I need the bracket that joins the torch's two slides and lets the torch lean 16° either way.

Datum is the lean axis. It stands square to the foot of the first rail, which moves along the pipe. An M4 screw on that axis, in a steel bush of 8 mm with an 11 mm flange, ties bracket to rail. The flange's underside is 4.0 mm above the rail's foot, and the bracket should float there by 0.1 mm. A second M4 screw, 16.5 mm behind the axis, clamps the lean.

The second rail is radial. Its foot lies 31.5 mm behind the axis, facing forward. Two M4 countersunk screws hold it from behind, 40.5 mm to the right of the first rail's foot as seen from the front, one 16.5 mm above the axis and one 33.5 mm below.

A fixed arm runs along the first rail's side of the bracket, 23.5 to 32 mm below the axis. With the slide back it ends 3.8 mm in front of the axis, and its end should show the 20 mm travel. Torch slide, payload and leads together pull with 45 N, up to 100 mm from the axis. Sixty a year.

Two rails at right angles call for an angle, and extruded 6061 comes as one. It is sawn 74 mm long, and its 7.5 mm walls are faced to 6.5 where the rails lie, the first leg outside and the second inside, which also squares the two seats.

The lean's play depends on one height. The flange's seat is cut to 3.9 mm above the faced side, against the bush's 4.0, so the extruded wall's tolerance doesn't enter the 0.1 mm float.

The clamp screw runs in a curved slot of 16.5 mm radius, whose ends stop the lean at 16°. A sunk track 9.5 mm wide seats its washer. Torch slide, payload and leads ask 45 × 0.1 = 4.5 N m of that screw. Drawn to 3000 N, with a friction of 0.12 on the rail's foot alone, it holds 0.12 × 3000 × 0.0165 = 5.9 N m.

The travel is read on the first rail, which doesn't lean. A window in the bracket would show the arm's end 31 mm below the axis, and ticks beside it would lean with the torch: at 16° the reading would be out by 31 × tan 16° = 9 mm. So the leg has neither. The first rail's slide is fixed to the arm, so its front end stands in for the arm's, and the rail comes out of it by just the travel. The rail's designer is asked for two ticks, 5 mm long, 1 mm wide and 0.2 mm deep, 10 and 20 mm behind the rail's front end, at the edge of the face turned away from the bracket. The other leg has two countersunk holes, so the screws lie flush behind it.

The model, in CadQuery:

```python
"""Slide angle. It leans with the torch, so the travel is read on the first rail.

The origin lies on the pipe's axis: X to the right as seen from the front, Y up, Z forward. The lean axis runs along X
at Y = 187, Z = 70. The first rail is the cross rail, with its foot at X = -35; the second is the height rail.
"""

from math import cos, degrees, radians, sin
import cadquery as cq

CLEAR = {2: 2.4, 2.5: 2.9, 3: 3.4, 4: 4.5, 5: 5.5, 6: 6.6, 8: 9.0}
SCREW_LINE = -1.5
CROSS_TRAVEL, HEIGHT_DOWN, HEIGHT_UP = 20, 34, 40  # how far the first rail moves forward, and the second rail's slide down and up
CROSS_RAIL = dict(span=(-29, 25), travel=(-CROSS_TRAVEL, 0), screws=(7, -9.5))
HEIGHT_RAIL = dict(span=(-50, 51), travel=(-HEIGHT_UP, HEIGHT_DOWN), screws=(-29, 21))
ANGLE_T, ANGLE_X, ANGLE_Y, ANGLE_Z, TILT = 6.5, (-35, 32), (141.5, 215.5), (32, 88), 16
PIVOT_D, PIVOT_FLANGE, PIVOT_SEAT_D, PIVOT_FLOAT = 8, (11, 2.5), 11.5, 0.1  # the flange clears its seat by the float; the seat is cut to a height above the leg's faced side
CROSS_AT, HEIGHT_AT = (ANGLE_X[0], 188.5, 63), (7, 174.5, ANGLE_Z[0] + ANGLE_T)
SMALL_WASHER = (4.3, 9, 0.8)

# The cross leg's inner side, centred on the pivot: x runs up, y forward
CROSS = cq.Workplane(
    "YZ",
    origin=(ANGLE_X[0] + ANGLE_T, CROSS_AT[1] + SCREW_LINE, CROSS_AT[2] + CROSS_RAIL["screws"][0]),
)
# The height leg's underside, on the screw line: x runs down the rail
HEIGHT = cq.Workplane(
    cq.Plane(origin=(HEIGHT_AT[0] + SCREW_LINE, HEIGHT_AT[1], ANGLE_Z[0]), xDir=(0, -1, 0), normal=(0, 0, -1))
)
TILT_SEAT_W, TILT_SINK, COUNTERSINK_D = 9.5, SMALL_WASHER[2], 9


def polar(r, angle):
    return r * cos(radians(angle)), r * sin(radians(angle))


def tilt_slot(width, depth):
    """An arc about the cross rail's front screw, which lets the torch lean along the pipe; cut from the leg's inner side."""
    pivot, clamp = CROSS_RAIL["screws"]
    radius = pivot - clamp
    swing = TILT - degrees((CLEAR[4] - 4) / 2 / radius)
    inner, outer = radius - width / 2, radius + width / 2
    start, end = -90 - swing, -90 + swing
    return (
        CROSS.moveTo(*polar(outer, start))
        .threePointArc(polar(outer, -90), polar(outer, end))
        .tangentArcPoint(polar(inner, end), relative=False)
        .threePointArc(polar(inner, -90), polar(inner, start))
        .tangentArcPoint(polar(outer, start), relative=False)
        .close()
        .extrude(-depth)
    )


angle = (
    cq.Workplane("XZ", origin=(0, ANGLE_Y[1], 0))
    .polyline([
        (ANGLE_X[0], ANGLE_Z[0]),
        (ANGLE_X[1], ANGLE_Z[0]),
        (ANGLE_X[1], ANGLE_Z[0] + ANGLE_T),
        (ANGLE_X[0] + ANGLE_T, ANGLE_Z[0] + ANGLE_T),
        (ANGLE_X[0] + ANGLE_T, ANGLE_Z[1]),
        (ANGLE_X[0], ANGLE_Z[1]),
    ])
    .close()
    .extrude(ANGLE_Y[1] - ANGLE_Y[0])
)

# Countersunk screws of the height rail
angle = (
    angle.copyWorkplane(HEIGHT)
    .pushPoints([(x, 0) for x in HEIGHT_RAIL["screws"]])
    .cskHole(CLEAR[4], COUNTERSINK_D, 90)
)

# Pivot and its flange seat
angle = (
    angle.copyWorkplane(CROSS)
    .pushPoints([(0, 0)])
    .cboreHole(PIVOT_D, PIVOT_SEAT_D, PIVOT_FLANGE[1] + PIVOT_FLOAT)
)

for width, depth in ((TILT_SEAT_W, TILT_SINK), (CLEAR[4], ANGLE_T)):
    angle = angle.cut(tilt_slot(width, depth))

result = angle
```
